Design the fixed core of a small outrunner motor that turns a propeller at up to 45,000 rpm. Four per craft make 8,000 a year.

z = 0 is the arm's top face, on the motor's axis. Four M2 screws come up through the arm on a 12 mm circle and reach in 2 to 2.2 mm. Two 3 x 7 x 3 mm ball bearings carry the shaft. The upper one ends at z = 9.5, where the rotor's collar rests on it. Under the lower one, a washer, an O-ring and part of a screw head need 1.8 mm above the arm; the rest of the head drops into an opening in it. The stator has a 9 mm bore and is bonded on, with its underside at z = 4.3. Its coils hang down to z = 2.95, and three 1.6 mm leads must get out below them. The rotor's rim turns outside a radius of 11.8 mm, from z = 3.5 up.

Thrust is 12 N upward and torque 0.11 N m. It runs warm and in dust.

Everything here shares one axis, so the part is turned from 7075-T6 bar and then drilled and milled.

A tube of 8.96 mm takes the stator's 9 mm bore with room for adhesive, and a 9.8 mm shoulder at z = 4.3 sets its height. Inside, the bearings are pressed in from both ends against a land with a 5.8 mm bore, 1.7 mm thick. The seats are 6.984 to 6.993 mm. Imbalance turns with the rotor and would make a loose outer ring creep, and warm aluminium grows away from steel, so the fit has to start tight. The seats alone don't ensure that: the smallest normal ring, 6.992 mm, is 0.001 mm loose in the widest seat, and warming by 60 °C adds about 0.005 mm. Both outer rings therefore go in with a thin film of retaining compound, which holds them where the press alone wouldn't. It goes on the rings' outside only, clear of the shields, and cures before the rotor goes in. A worn bearing then needs heat to come out. The lower bearing sits 1.8 mm up, which leaves room for the washer, O-ring and screw.

The flange is 2.6 mm thick. That gives the screws 2 mm or more of thread without reaching the coils, and leaves 0.35 mm of air under them. Four round bays cut into its rim save weight, and the leads leave through one of them.

The model, in build123d:

```python
"""Motor base."""

from math import sqrt
from build123d import *

M2 = 2
LEAD_IN = 0.3
MOTOR_CIRCLE = 12  # the standard 12 x 12 motor foot: four M2, with opposite holes 12 apart
BASE_D, BASE_T, BASE_BAY_D, BASE_BAY_AT, SHOULDER_D, TUBE_D, LAND_D = 22, 2.6, 9.2, 11.2, 9.8, 8.96, 5.8
BEARING_W = 3
SEAT_D = 6.99  # 6.984 to 6.993; the outer rings are pressed in with retaining compound
BEARING_Z = (1.8, 6.5)
TUBE_TOP = BEARING_Z[1] + BEARING_W
STATOR_Z = 4.3
SIDES = (1, -1)


def square(pitch, y=0):
    return [(a * pitch / 2, y + b * pitch / 2) for a in SIDES for b in SIDES]


def outline(points, radius=0):
    """A flat shape through the points, with its corners rounded."""
    area = sum(a[0] * b[1] - b[0] * a[1] for a, b in zip(points, [*points[1:], points[0]]))
    with BuildSketch(mode=Mode.PRIVATE) as shape:
        Polygon(*(points if area > 0 else points[::-1]), align=None)
        if radius:
            fillet(shape.vertices(), radius)
    return shape.sketch


def turned(points):
    """A half section (r, z), to revolve about z."""
    return Plane.XZ * outline(points)


MOTOR_SCREWS = square(MOTOR_CIRCLE / sqrt(2))

low, high, seat, land = BEARING_Z[0] + BEARING_W, BEARING_Z[1], SEAT_D / 2, LAND_D / 2
with BuildPart() as base:
    revolve(turned([(seat + LEAD_IN, 0), (BASE_D / 2, 0), (BASE_D / 2, BASE_T), (SHOULDER_D / 2, BASE_T), (SHOULDER_D / 2, STATOR_Z), (TUBE_D / 2, STATOR_Z),
                    (TUBE_D / 2, TUBE_TOP - LEAD_IN), (TUBE_D / 2 - LEAD_IN, TUBE_TOP), (seat + LEAD_IN, TUBE_TOP), (seat, TUBE_TOP - LEAD_IN), (seat, high), (land, high),
                    (land, low), (seat, low), (seat, LEAD_IN)]), Axis.Z)
    with PolarLocations(BASE_BAY_AT, 4):
        Hole(BASE_BAY_D / 2)  # the leads leave through one of these bays
    with Locations(*MOTOR_SCREWS):
        Hole(M2 / 2)

result = base.part
```
